A carriage tows an energy chain, 140 wide, that lies behind it. The chain's moving end must be held well to the left of the carriage, or the chain runs out of length when the carriage goes right.

Datum: carriage's centreline, the back of its sheet housing, the underside of the housing's roof.
- The housing is 164 wide. Its roof reaches 190 behind the back and then turns down.
- Chain: its end is 455 left. Its moving run reaches to 15 right with the carriage near mid-travel, and further when the carriage goes left. It lies from 40 to 180 behind the back, with its upper face 3 below the datum.
- Two M5 screws come up from inside the chain, 430 left, at 79 and 141 behind the back.

Allow 100 N downwards at those screws for chain and cables, with jerks at each reversal. Indoors, dusty. One per machine, 150 a year.

The arm is a bracket that sticks out 373 mm past the housing's side, so it needs depth where it leaves the wall. I fold it as a channel from 3 mm S235: a flat top 535 x 187 that lies on the chain, a front flange 100 deep and a rear flange 30 deep.

The deep flange lies on the housing's back and is welded there, with the top under the roof. At the housing's edge, 348 mm from the screws, 100 N makes 35 N m. The flange alone, with 5000 mm³, then sees 7 MPa. The screws lie 110 mm behind that flange, so the load also twists the channel, with 11 N m, and its open 3 mm section sees about 12 MPa in shear. S235 yields at 235 MPa, and in shear at some 135, so jerks of several times the load do no harm. The small rear flange keeps the free edge from flapping and still clears the roof's turned-down end by 3 mm.

The top covers the moving run from its end to 80 mm right of the centreline, so the chain can't lift there. Its screws come from below, and 3 mm of sheet gives M5 too little thread, so two clinch nuts are pressed into the top.

CAD program (OpenSCAD, mm):

```openscad
/* X chain arm. Reaches to the left behind the housing, so that the X chain has a run to give when the carriage goes right. Its deep flange lies on the housing's back.
The origin is on the carriage's centreline, 220 in front of the housing's back and 803 below the underside of its roof; y points to the rear. */

$fn = 96;
eps = 0.01;

CLINCH_HOLE = 6.4;  // for the M5 nuts that give thin sheet its threads

SHEET = 2;
X_GUIDE_BLOCK_H = 40;  // HG25
BEAM_BACK = 2410;
BEAM_Z = 1490;
BEAM_DEEP = 140;
CARRIAGE = [-60, BEAM_BACK - BEAM_DEEP - X_GUIDE_BLOCK_H, BEAM_Z];
BODY_HALF = 80;
HOOD_TOP = 805;
HOUSING_REAR = 220;
X_CHAIN_RADIUS = 280;
X_CHAIN_W = 140;
X_CHAIN_H = 80;
X_CHAIN_MOVING = 470;
CHAIN_BAR = 6;
CHAIN_END = 25;
CHAIN_SCREW_LENGTH = 12;
X_LOOP = [-45, 2560, 1970];
ARM_SHEET = 3;
BEND = ARM_SHEET;  // inner radius
FRONT_FLANGE = 100;
REAR_FLANGE = 30;

chain = X_LOOP - CARRIAGE;
left = chain.x - X_CHAIN_MOVING;
rear = chain.y + X_CHAIN_W / 2 + 7;
top = HOOD_TOP - SHEET;

// Area under the sheet's skin, with radius r about the centres of the bends
module under(r, bottom) {
    setback = BEND + ARM_SHEET;
    front_y = HOUSING_REAR + setback;
    rear_y = rear - setback;
    hull() {
        for (y = [front_y, rear_y])
            translate([y, top - setback]) circle(r);
        translate([front_y - r, bottom])
            square([rear_y - front_y + 2 * r, 1]);
    }
}

module profile() {
    difference() {
        under(BEND + ARM_SHEET, top - FRONT_FLANGE);
        under(BEND, top - FRONT_FLANGE - eps);
        // the rear flange is shorter
        translate([rear - ARM_SHEET - 1, top - FRONT_FLANGE - 1])
            square([ARM_SHEET + 2, FRONT_FLANGE - REAR_FLANGE + 1]);
    }
}

// The two screws inside the moving end, which hold it to the sheet
module chain_holes() {
    for (side = [-1, 1])
        translate([
            left + CHAIN_END,
            chain.y + side * (X_CHAIN_W / 2 - 8) / 2,
            chain.z + X_CHAIN_RADIUS + X_CHAIN_H / 2 - CHAIN_BAR
        ])
            cylinder(d = CLINCH_HOLE, h = CHAIN_SCREW_LENGTH);
}

difference() {
    translate([left, 0, 0])
        rotate([90, 0, 90])
            linear_extrude(BODY_HALF - left) profile();
    chain_holes();
}
```
